A clear acrylic hood of about 1.6 kg covers the electronics on a crawler that climbs walls. Eight small fixings hold it to the deck, and this is one of them.

- It joins the inner face of a hood wall, which is 5 mm thick acrylic.
- An M4 x 25 screw comes up through the deck, which is 14 mm thick. Its axis is 6 mm from the wall's inner face.
- A sponge gasket, 2 mm thick when free, lies under the walls. It must end up squeezed to 1.4 mm, however hard the screw is tightened.
- The fixing should not hide what is inside the hood.
- Forty a year, without a mould.

The hood is acrylic, so an acrylic block can be cemented straight to it and stays clear. It is cut from 12 mm sheet, whose thickness becomes the height, and tapped M4 right through.

The block is 16 mm long and 12 mm wide, which puts the thread in its middle, 6 mm from the wall. The screw has 25 − 14 = 11 mm left above the deck. All of it engages, which suits a soft material, and it ends 1 mm below the top.

The block also sets the gasket. It is cemented 1.4 mm lower than the wall's edge and stands on the deck when the screw is tight. From then on the screw clamps block against deck, and can't crush the sponge or bend the wall. The cemented face is 16 x 10.6 mm, or 170 mm², for a fifth of a kilogram of hood.

The model, in CadQuery:

```python
"""Cleat."""

import cadquery as cq

cleat_l = 16
cleat_w = 12
cleat_h = 12

result = (
    cq.Workplane("XY")
    .rect(cleat_w, cleat_l)
    .extrude(cleat_h)
    .faces(">Z")
    .workplane()
    .hole(4)
)
```
